This disc joins a tilt drive's hub to an 18 kg sensor head and limits the travel. Datum: hub face; distances toward the head; 0° points to the motor, and angles run anticlockwise seen from the hub.

- Hub: 97 mm bore, twelve M5 threads on a 106 circle, the first at 15°, 5 mm dowels at radius 53, 0° and 150°, standing out 9 mm.
- Head flange: lies 10 mm out, 248 mm across. It has an 87.9 mm spigot, 8 mm long, eight M8 screws that end flush with the datum, at radius 110, 9° and 27° either side of 0° and 180°, and 6 mm pin holes at radius 108 (0°) and 116 (180°).
- Two fixed lugs, 18 mm wide, 8 mm long, at radius 109, 90° and 270°, reach 8 mm past the datum. The head must meet a soft stop at 46° each way, on pads 18 × 20 × 9.
- Three fixed inductive switches face radius 109, 1 mm off, at 77.1°, 102.9° and 180°. The first two must see metal arrive at 45.5° of tilt, one each way; the third must lose it at 31.6° either way.
- Hub and head flange each have an O-ring in a groove, which needs a flat, unbroken land on the disc from radius 58 to 61.

Drive torque peaks at 430 N m, the stops at 580. Make 25 a year.

Everything has to fit in 10 mm, so the stops lie inside the disc. Two curved grooves, 20 mm wide and 8.5 mm deep, let the fixed lugs run with 0.5 mm under them. A pad is bonded at each end. Two pads work at a time, so each takes 580 / (2 × 0.109) = 2.7 kN. The groove ends also serve as targets for the switches.

The M8 threads lie in the solid land between the grooves. Hub screws go in from the head's side, with their heads sunk 5.5 mm.

A 96.9 mm pilot centres the disc on the hub. On the other face an 88 mm bore takes the head's spigot, which carries the head until its screws are in. Six pockets, 8 mm deep, lighten the middle.

The disc is turned from a 6061-T6 ring for true pilots, and each face is milled after turning.

CAD program (build123d, mm):

```python
"""Drive disc. The hub face is at z = -6, the head lies toward -z and the motor toward +x; the stop lugs run in its two curved grooves, at whose ends the buffers lie."""

import math
from build123d import *

LEAD_IN = 0.5  # chamfer on turned corners and on the mouths of seats
PITCH = {2.5: 0.45, 3: 0.5, 4: 0.7, 5: 0.8, 6: 1, 8: 1.25, 10: 1.5, 12: 1.75, 16: 2}
CLEARANCE = {2.5: 2.9, 3: 3.4, 4: 4.5, 5: 5.5, 6: 6.6, 8: 9, 10: 11, 16: 17.5}
CAP_HEAD = {2.5: 4.5, 3: 5.5, 4: 7, 5: 8.5, 6: 10, 8: 13, 10: 16, 16: 24}
DOWEL_D, DOWEL_L = 6, 12  # ISO 2338


def circle_of(count, diameter, first=None):
    """Points on a bolt circle; the first lies half a step from +x unless its angle is given."""
    first = 180 / count if first is None else first
    return [polar(diameter / 2, first + k * 360 / count) for k in range(count)]


def polar(radius, angle):
    return radius * math.cos(math.radians(angle)), radius * math.sin(math.radians(angle))


HUB_FACE = -6
HUB_BORE = 97
WIDE_FIT = 0.1
HUB_SCREWS = circle_of(12, 106)
HUB_DOWELS = [polar(53, a) for a in (0, 150)]
HUB_DOWEL_D = 5
FLARE_R = 124
STOP_R, STOP_ANGLE, STOP_LUG, BUFFER, STOP_GROOVE = 109, 46, (18, 8, 10), (18, 20, 9), (20, 8.5)  # width along the radius, length, height; the groove's width and depth
STOPS = (90, 270)
DISC_T = 10
DISC_SCREWS = [polar(110, middle + a) for middle in (0, 180) for a in (-27, -9, 9, 27)]
DISC_DOWELS = [(108, 0), (-116, 0)]
DISC_SPIGOT_D, DISC_SPIGOT_L = 88, 8  # carries the head until its screws are in
WAYS = {"+x": (1, 0, 0), "-x": (-1, 0, 0), "+y": (0, 1, 0), "-y": (0, -1, 0), "+z": (0, 0, 1), "-z": (0, 0, -1)}


def spots(way, level, points):
    """Places on the face that looks that way, at that level; points give the other two coordinates in order."""
    k = "xyz".index(way[1])
    return [Location(Plane((*p[:k], level, *p[k:]), z_dir=WAYS[way])) for p in points]


def outline(*corners):
    """A face through corners (u, v) or (u, v, radius)."""
    points, edges, ends = [Vector(c[0], c[1]) for c in corners], [], []
    for k, point in enumerate(points):
        a, b = (points[k - 1] - point).normalized(), (points[(k + 1) % len(points)] - point).normalized()
        radius, half = corners[k][2] if len(corners[k]) > 2 else 0, math.acos(a.dot(b)) / 2
        ends.append((point + a * radius / math.tan(half), point + b * radius / math.tan(half)))
        if radius:
            edges.append(Edge.make_three_point_arc(ends[k][0], point + (a + b).normalized() * radius * (1 / math.sin(half) - 1), ends[k][1]))
    edges += [Edge.make_line(ends[k - 1][1], ends[k][0]) for k in range(len(ends)) if (ends[k - 1][1] - ends[k][0]).length > 1e-6]
    face = Face(Wire(edges))
    return face if face.normal_at().Z > 0 else -face


def box_face(u0, u1, v0, v1, radius=0):
    return outline(*((u, v, radius) for u, v in ((u0, v0), (u1, v0), (u1, v1), (u0, v1))))


def rounded(sketch, outer=0, inner=0):
    """The faces of a sketch with their outer and their inner corners rounded."""
    done = []
    for face in sketch.faces():
        for radius, wanted in ((outer, True), (inner, False)):
            picked = []
            for vertex in face.vertices() if radius else ():
                at = Vector(vertex)
                ways = [(e % 0) if (e @ 0 - at).length < 1e-4 else -(e % 1) for e in face.edges() if min((e @ t - at).length for t in (0, 1)) < 1e-4]
                if len(ways) == 2 and ways[0].dot(ways[1]) > -0.999 and face.is_inside(at + (ways[0] + ways[1]).normalized() * 0.1) == wanted:
                    picked.append(vertex)
            face = face.fillet_2d(radius, picked) if picked else face
        done.append(face)
    return Sketch() + done


def broken(section):
    """A turned section (r, z) with a lead-in on each square outer corner."""
    points = [Vector(*p) for p in section]
    sense = sum(a.cross(b).Z for a, b in zip(points, points[1:] + points[:1]))
    out = []
    for before, at, after in zip(points[-1:] + points, points, points[1:] + points[:1]):
        a, b = before - at, after - at
        square = abs(a.normalized().dot(b.normalized())) < 1e-6 and b.cross(a).Z * sense > 0
        if square and at.X > 0 and min(a.length, b.length) > 3.2 * LEAD_IN:
            out += [at + a.normalized() * LEAD_IN, at + b.normalized() * LEAD_IN]
        else:
            out.append(at)
    return [(round(p.X, 4), round(p.Y, 4)) for p in out]


def turned(section):
    """The sketch that is revolved about z."""
    return Plane.XZ * outline(*broken(section))


def cut_holes(places, steps):
    """Takes a stepped hole, given by (r, depth) from its mouth down, out of the open part at each place."""
    cutter = Solid.revolve(Plane.XZ * outline((0, 0), *((r, -depth) for r, depth in steps), (0, -steps[-1][1])), 360, Axis.Z)
    add([place * cutter for place in places], mode=Mode.SUBTRACT)


def seated(places, d, depth):
    """A bore for a pilot, dowel or bearing, with its lead-in."""
    cut_holes(places, [(d / 2 + LEAD_IN, 0), (d / 2, LEAD_IN), (d / 2, depth)])


def tapped(places, d, depth, blind=False):
    """A blind thread has three pitches of tap drill under it."""
    core = (d - PITCH[d]) / 2
    cut_holes(places, [(d / 2, 0), (d / 2, depth)] + blind * [(core, depth), (core, depth + 3 * PITCH[d])])


def cleared(places, d, depth, head_depth=0):
    """A clearance hole, counterbored for a socket head if that has a depth."""
    head = [((CAP_HEAD[d] + 1) / 2, 0), ((CAP_HEAD[d] + 1) / 2, head_depth)] if head_depth else []
    cut_holes(places, head + [(CLEARANCE[d] / 2, head_depth), (CLEARANCE[d] / 2, depth)])


def sectors(inner, outer, spans):
    """Pockets between two radii, each from one angle to another."""
    return rounded(Sketch() + [Face(Wire([Edge.make_three_point_arc(*(polar(r, angle) for angle in (a, (a + b) / 2, b))) for r in (inner, outer)]
                                         + [Edge.make_line(polar(inner, angle), polar(outer, angle)) for angle in (a, b)])) for a, b in spans], 6.5)


DISC_BACK = HUB_FACE - DISC_T
SPIGOT_TOP = DISC_BACK + DISC_SPIGOT_L
DRIVE_DISC = [(46, HUB_FACE + 3), (46, SPIGOT_TOP + 1), (DISC_SPIGOT_D / 2, SPIGOT_TOP + 1), (DISC_SPIGOT_D / 2, DISC_BACK), (FLARE_R - 1, DISC_BACK), (FLARE_R, DISC_BACK + 1),
              (FLARE_R, HUB_FACE - 1), (FLARE_R - 1, HUB_FACE), ((HUB_BORE - WIDE_FIT) / 2, HUB_FACE), ((HUB_BORE - WIDE_FIT) / 2, HUB_FACE + 3)]
BUFFERS = [Rot(0, 0, middle + side * STOP_ANGLE) * Pos(STOP_R, side * (STOP_LUG[1] + BUFFER[1]) / 2, HUB_FACE - STOP_GROOVE[1]) for middle in STOPS for side in (-1, 1)]


def disc_pockets(inner, outer):
    """Six pockets between spokes."""
    return sectors(inner, outer, [(a + 2, a + 58) for a in range(0, 360, 60)])


width, depth = STOP_GROOVE
arcs = [Pos(Z=HUB_FACE - depth) * SlotArc(CenterArc((0, 0), STOP_R, middle - STOP_ANGLE, 2 * STOP_ANGLE), width) for middle in STOPS]
seats = [place * box_face(-width / 2, width / 2, -BUFFER[1] / 2, BUFFER[1] / 2, 3.2) for place in BUFFERS]
necks = [Rot(0, 0, middle + side * STOP_ANGLE) * Pos(STOP_R, 0, HUB_FACE - depth) * box_face(-width / 2, width / 2, 0, side * BUFFER[1] / 2) for middle in STOPS for side in (-1, 1)]
with BuildPart() as disc:
    revolve(turned(DRIVE_DISC), Axis.Z)
    extrude(Sketch() + arcs + seats + necks, depth, dir=(0, 0, 1), mode=Mode.SUBTRACT)
    extrude(Pos(Z=DISC_BACK) * disc_pockets(63, 96.5), DISC_T - 2, dir=(0, 0, 1), mode=Mode.SUBTRACT)
    seated(spots("+z", HUB_FACE, HUB_DOWELS), HUB_DOWEL_D + 0.02, DISC_T)
    cleared(spots("-z", DISC_BACK, HUB_SCREWS), 5, DISC_T, head_depth=5.5)
    tapped(spots("-z", DISC_BACK, DISC_SCREWS), 8, DISC_T)
    seated(spots("-z", DISC_BACK, DISC_DOWELS), DOWEL_D, DOWEL_L / 2)

result = disc.part
```
